Design the pawl that drives the wheel in the lowest gear of a hub. Two share the work, 40,000 a year in all.

Measured from the hub's axis, each pivots at 16.4 mm radius in a rotating cage. The cage has a round seat of 3.15 mm radius for it and a 1.5 mm locating pin. The pocket is 5.6 mm deep, and a spring takes 1.4 mm of that. Around it is a ratchet of 18 notches, 19.8 mm radius at the tips and about 21.6 mm at the floors. The driving faces stand 9.6 mm from the pivot, on a line 76 degrees from the outward radius, raked 4 degrees to draw the pawl in.

Peak thrust is 4.2 kN each. In the other gears the ratchet runs over it. At assembly the ratchet is pushed on endways, through a mouth of 22.3 mm radius, so the free pawl mustn't swing out past that. The pocket can be shaped to suit.

A thrust of 4.2 kN is too much for a 1.5 mm pin, so the seat takes it. The boss is 6.2 mm across, 0.05 mm smaller in radius than its seat, while the 1.7 mm hole has 0.1 mm round the pin. The boss therefore bears first, and 2.25 mm of metal surrounds the hole.

The arm is 9.5 mm long, 0.1 mm short of the driving face, and tapers from the boss to a 1.8 mm tip with the same 4 degree rake. The tip enters the ratchet by about 1.6 mm. With its corners rounded it bears on roughly 1.2 x 4 mm, near 900 MPa at peak, so endurance needs a test.

A short toe on the boss, pointing to the hub's axis, meets the pocket's wall and stops the free pawl with its tip inside the 22.3 mm mouth.

The outline is the same through its 4 mm thickness, which suits pressing and sintering to size. Hardening and tumbling follow.

The model, in CadQuery:

```python
"""Pawl. Out of its ratchet, the toe stops it in its pocket, with the tip inside the ratchet's mouth."""

from math import asin, cos, degrees, radians, sin, tan
import cadquery as cq

PAWL_L = 9.5
PAWL_W = 4
PAWL_TIP = 1.8
PAWL_BOSS = 6.2
TIP_RAKE = 4
TAIL_W = 2.4
TOE_L = 4
TOE_ANGLE = 260
SEATED_HOLE = 1.7


def polar(r, angle):
    return r * cos(radians(angle)), r * sin(radians(angle))


def pawl_arm(length, end_play=0, back_play=0, corner=0.4):
    """The tapered arm of a pawl, along +x from its pivot; the raked tip draws it into the teeth under load."""
    x, y = polar(PAWL_BOSS / 2, 90 - degrees(asin((PAWL_BOSS - PAWL_TIP) / 2 / length)))
    end, face = length + end_play, PAWL_TIP + 10 * end_play
    return (
        cq.Workplane("XY")
        .polyline([
            (x, y + back_play),
            (x, -y),
            (end - face * tan(radians(TIP_RAKE)), PAWL_TIP / 2 - face),
            (end, PAWL_TIP / 2 + back_play),
        ])
        .close()
        .extrude(PAWL_W)
        .edges("|Z")
        .filter(lambda edge: edge.Center().x > length / 2)
        .fillet(corner)
    )


length = PAWL_L
hole = SEATED_HOLE
toe = True

part = cq.Workplane("XY").circle(PAWL_BOSS / 2).extrude(PAWL_W).union(pawl_arm(length))
if toe:
    part = part.union(
        cq.Workplane("XY")
        .center(*polar(TOE_L / 2, TOE_ANGLE))
        .slot2D(TOE_L + TAIL_W, TAIL_W, TOE_ANGLE)
        .extrude(PAWL_W)
    )

result = part.cut(cq.Workplane("XY").circle(hole / 2).extrude(PAWL_W))
```
